This part holds the foot of an air cylinder in front of a fixed jaw beam, which is a steel angle. Datum: the lower edge of the horizontal flange's toe, at the cylinder's centreline; minus y points away from the beam.

Behind the toe the flange's underside is flat for 48 mm, up to the root radius. The cylinder's foot is 65 wide, runs from y = -7 to -48, and has two M8 threads at x = ±18, y = -29, screwed from below. From its sole to the cylinder axis is 43 mm, and the axis must lie 41.5 above the datum, parallel to the guide rails.

The cylinder pushes the foot towards minus y with 990 N when gripping and pulls it back with 1,178 N when opening. 24 a year.

The sole has to lie 1.5 mm below the flange's underside, so a plate lapped under the flange and milled down by 1.5 puts it there. I use S235 flat, 60 × 12, sawn 90 long: 40 mm laps under the flange, short of the root radius, and 50 stands out.

It is welded first. The seat is then milled together with the carriage seats, which makes the cylinder parallel to the rails. The cut stops at y = -7 and leaves a shoulder that squares the foot and takes the opening pull; the strip between shoulder and toe stays free for the weld. When gripping, the clamped M8 screws hold the foot.

Opening bends the shelf with 1,178 × 48.25 = 57 N m, taken about the middle of the 10.5 mm left under the seat. Through the two 9 mm holes that section has 772 mm³, so about 74 MPa.

The model, in CadQuery:

```python
"""Lug shelf. Lapped under the angle's flange and welded along the toe and both sides, where the grip makes under 10 MPa; built about the toe's lower edge.
Its seat and shoulder are milled with the carriage seats, and so lay the cylinder parallel to the rails."""

import cadquery as cq

CLEAR = {3: 3.4, 4: 4.5, 5: 5.5, 6: 6.6, 8: 9, 10: 11}  # clearance holes, ISO 273 medium
SHELF_W, SHELF_T, SHELF_OUT, SHELF_LAP, SHELF_SEAT_DEEP = 60, 12, 50, 40, 1.5
LUG_HEEL = 7
FOOT_SCREW, FOOT_SCREW_X, FOOT_SCREW_Y = 8, 36, -29
SIDES = (-1, 1)
FOOT_HOLES = [(side * FOOT_SCREW_X / 2, FOOT_SCREW_Y) for side in SIDES]

# side profile in YZ, with the seat stepped down in front of the shoulder
shelf = (
    cq.Workplane("YZ")
    .polyline([
        (SHELF_LAP, 0),
        (-LUG_HEEL, 0),
        (-LUG_HEEL, -SHELF_SEAT_DEEP),
        (-SHELF_OUT, -SHELF_SEAT_DEEP),
        (-SHELF_OUT, -SHELF_T),
        (SHELF_LAP, -SHELF_T),
    ])
    .close()
    .extrude(SHELF_W / 2, both=True)
)
shelf = shelf.cut(
    cq.Workplane("XY")
    .pushPoints(FOOT_HOLES)
    .circle(CLEAR[FOOT_SCREW] / 2)
    .extrude(-SHELF_T)
)

result = shelf
```
